Between the battery bay and the mast of a counterbalanced fork truck, the frame is only 134 mm high. This part is its floor.

- It fits between two upright side plates, 570 mm apart, 25 mm thick and 134 mm high. Its underside is level with their lower edges.
- It meets a bulkhead at each end; these are 785 mm apart. The front one is the battery bay's.
- Together with the side plates it carries the load's bending moment of 12.4 kN m.
- The space lies ahead of the load axle, so weight here helps to balance the load.
- A hydraulic hose runs over it in two clamps. From the front bulkhead and the centre line, to the right as one faces the mast, their M6 screws stand at (241, 182), (229, 158) and (585, ±13) mm.
- The underside faces a wet or dusty floor 50 mm below and should stay closed.
- Make 100 a year.

Strength alone would allow a thin sheet here. With a 25 mm floor, the trough has a second moment of area of about 24.3 million mm⁴, and its underside lies 30 mm from the neutral axis. The stress there is 12.4 kN m × 30 mm / 24.3 million mm⁴ = 15 MPa.

I still choose 25 mm, because the truck needs weight ahead of its load axle. The plate measures 570 × 785 mm and weighs 88 kg, all of it close to the road. A thinner floor would need separate ballast.

It is a plain rectangle of S355, cut by laser, welded to both side plates and the front bulkhead, and coated with them. The four M6 holes have 12 mm of thread and end inside the plate. The clamps can therefore be fitted from above, and no water comes up through the threads.

The part in CadQuery (millimetres):

```python
"""Rear floor, placed lengthwise as in the truck: x to the right of the centre line as one faces the mast, y toward the mast with the floor's front edge at y = 895, z up from the underside."""

import cadquery as cq

X, Y, Z = cq.Vector(1, 0, 0), cq.Vector(0, 1, 0), cq.Vector(0, 0, 1)
PITCH = {3: 0.5, 4: 0.7, 5: 0.8, 6: 1, 8: 1.25, 10: 1.5, 12: 1.75, 16: 2}

WALL_T = 20
BAY_REAR = 875
CONSOLE_WALL = BAY_REAR + WALL_T
FLOOR_T = 25
RIB_X = 285
MAST_Y = 1800
MAST_D = 140
TIE_T = 25
MAST_FRONT = MAST_Y - MAST_D / 2
HOSE_CLAMP_SCREWS = (13, -13)


def tapped(d, depth):
    """The cutter of a tapped hole down from the origin, with a blind hole that ends in the drill's point."""
    pitch = PITCH[d]
    drill = round(d - pitch + 0.01, 1)
    drill_depth = depth + 3 * pitch
    return (
        cq.Workplane("XZ")
        .polyline([
            (0, 0),
            (d / 2, 0),
            (d / 2, -depth),
            (drill / 2, -depth),
            (drill / 2, -drill_depth),
            (0, -drill_depth - 0.3 * drill),
        ])
        .close()
        .revolve(360, (0, 0, 0), (0, 1, 0))
    )


HOSE_CLAMPS = {
    "hose 3": (cq.Vector(170, 1130, FLOOR_T), (Y * 2 - X).normalized()),
    "hose 4": (cq.Vector(0, 1480, FLOOR_T), Y),
}

floor = (
    cq.Workplane("XY", origin=(0, CONSOLE_WALL, 0))
    .box(2 * RIB_X, MAST_FRONT - 2 * TIE_T - CONSOLE_WALL, FLOOR_T, centered=(True, False, False))
)

# The tapped holes for the hose clamps
for at, way in HOSE_CLAMPS.values():
    for u in HOSE_CLAMP_SCREWS:
        floor = floor.cut(tapped(6, 12).translate(at + way.cross(Z) * u))

result = floor
```
